- Seats a small quartz movement in the middle of a much wider lid, behind its dial.
- Datum: back face of the dial plate, on the clock's axis. Depths run backward; directions are as on the dial.
- Movement: 18.2 mm round with flats 15.3 mm apart at three and nine, 3.15 mm deep. It must not turn.
- Stem toward three at depth 1.5 mm, with a sleeve up to 1.4 mm across.
- Cell 6.8 mm across, centred 4.9 mm toward twelve. Cell and stem release must be reachable from behind.
- Lid bore: 69.5 mm.
- M2 screw from nine, its tip at radius 33.2 mm, depth 1.2 mm. It stops rotation.
- Back cover: presses at depth 2.4 mm, inner diameter 67.4 mm; free depth at the centre 10.8 mm.
- Light; the lid must not grow heavy.
- Yearly need 1,500, indoors.

It fills a wide space with little weight and has a shaped pocket, which suits moulding. ABS is stiff enough for the clamping and stays true to size. Everything opens along the clock's axis, so the mould needs no slides, and the walls have 1° of draft.

A flange 69.2 mm across and 2.4 mm thick fits the lid's bore and is what the cover clamps. Behind it the tray narrows to 66.8 mm to pass inside the cover. Walls and floor are 1.2 mm, and four ribs of 0.95 mm tie the pocket to the rim.

The pocket follows the movement's outline with 0.1 mm of play, so the flats keep it from turning. A cross-shaped window 8.4 mm wide opens the pocket's floor to cell and stem release, and leaves four corners that hold the movement up to the plate.

Two slots 2.1 mm wide cross the flange's depth: one at three for the stem, one at nine for the screw.

The part in CadQuery (millimetres):

```python
"""Holder. A moulded tray. Its flange fits the lid's bore and is clamped by the cover; its pocket keys the movement and holds it by four corners,
and leaves the cell and the stem's release open"""

import math

import cadquery as cq

EDGE = 0.3
LEAD = 0.2
KEY_L = 4
KEY_TIP_R = 33.2
DIAL_D = 69.2
MOVEMENT_D, MOVEMENT_W, MOVEMENT_H = 18.2, 15.3, 3.15  # 6 3/4 x 8 ligne calibre
HOLDER_D, HOLDER_FLANGE_H, HOLDER_T, HOLDER_RIB, HOLDER_DRAFT, HOLDER_PLAY = 66.8, 2.4, 1.2, 0.95, 1, 0.1
HOLDER_WINDOW, HOLDER_SLOT = 8.4, 2.1


def calibre(grown=0, z=0):
    """The movement's outline: a circle with flats at three and nine."""
    radius, x = MOVEMENT_D / 2 + grown, MOVEMENT_W / 2 + grown
    y = math.sqrt(radius**2 - x**2)
    return (
        cq.Workplane("XY", origin=(0, 0, z))
        .moveTo(x, -y)
        .lineTo(x, y)
        .threePointArc((0, radius), (-x, y))
        .lineTo(-x, -y)
        .threePointArc((0, -radius), (x, -y))
        .close()
    )


r = HOLDER_D / 2
bottom = -MOVEMENT_H - HOLDER_T
slope = math.tan(math.radians(HOLDER_DRAFT))
lean = MOVEMENT_H * slope

# drafted body under the flange
holder = (
    cq.Workplane("XZ")
    .polyline(
        [
            (0, 0),
            (DIAL_D / 2, 0),
            (DIAL_D / 2, -HOLDER_FLANGE_H),
            (r, -HOLDER_FLANGE_H),
            (r + (bottom + HOLDER_FLANGE_H) * slope, bottom),
            (0, bottom),
        ]
    )
    .close()
    .revolve(360, (0, 0, 0), (0, 1, 0))
    .edges("%CIRCLE")
    .edges(cq.selectors.RadiusNthSelector(1))
    .fillet(LEAD)
)

# four bays between the ribs, narrowing towards the floor
bays = (
    cq.Sketch()
    .circle(r - HOLDER_T)
    .face(calibre(HOLDER_PLAY + HOLDER_T).val(), mode="s")
    .rect(2 * r, HOLDER_RIB, angle=45, mode="s")
    .rect(2 * r, HOLDER_RIB, angle=135, mode="s")
    .clean()
    .vertices()
    .fillet(HOLDER_RIB)
    .reset()
)
for bay in bays.faces().vals():
    rim = bay.outerWire()
    foot = rim.offset2D(-lean, "intersection")[0].translate(cq.Vector(0, 0, -MOVEMENT_H))
    holder = holder.cut(cq.Workplane(obj=cq.Solid.makeLoft([rim, foot])))
holder = holder.edges(
    cq.selectors.BoxSelector((-r, -r, -MOVEMENT_H - EDGE), (r, r, EDGE - MOVEMENT_H))
).fillet(EDGE)

# pocket for the movement, opening upwards
pocket = cq.Solid.makeLoft(
    [calibre(HOLDER_PLAY, -MOVEMENT_H).val(), calibre(HOLDER_PLAY + lean).val()]
)
holder = holder.cut(cq.Workplane(obj=pocket))

# slots for the stem and the key
slots = (
    cq.Workplane("XY", origin=(0, 0, -HOLDER_FLANGE_H))
    .moveTo(DIAL_D / 2, 0)
    .rect(DIAL_D, HOLDER_SLOT)
    .moveTo(-KEY_TIP_R - KEY_L / 2, 0)
    .rect(KEY_L, HOLDER_SLOT)
    .extrude(HOLDER_FLANGE_H)
)
holder = holder.cut(slots)

# cross-shaped window through the pocket's floor
floor = cq.Workplane("XY", origin=(0, 0, -MOVEMENT_H))
window = (
    floor.rect(HOLDER_D, HOLDER_WINDOW)
    .extrude(-HOLDER_T)
    .union(floor.rect(HOLDER_WINDOW, HOLDER_D).extrude(-HOLDER_T))
    .intersect(calibre(HOLDER_PLAY, -MOVEMENT_H).extrude(-HOLDER_T))
)
holder = holder.cut(window)

result = holder
```
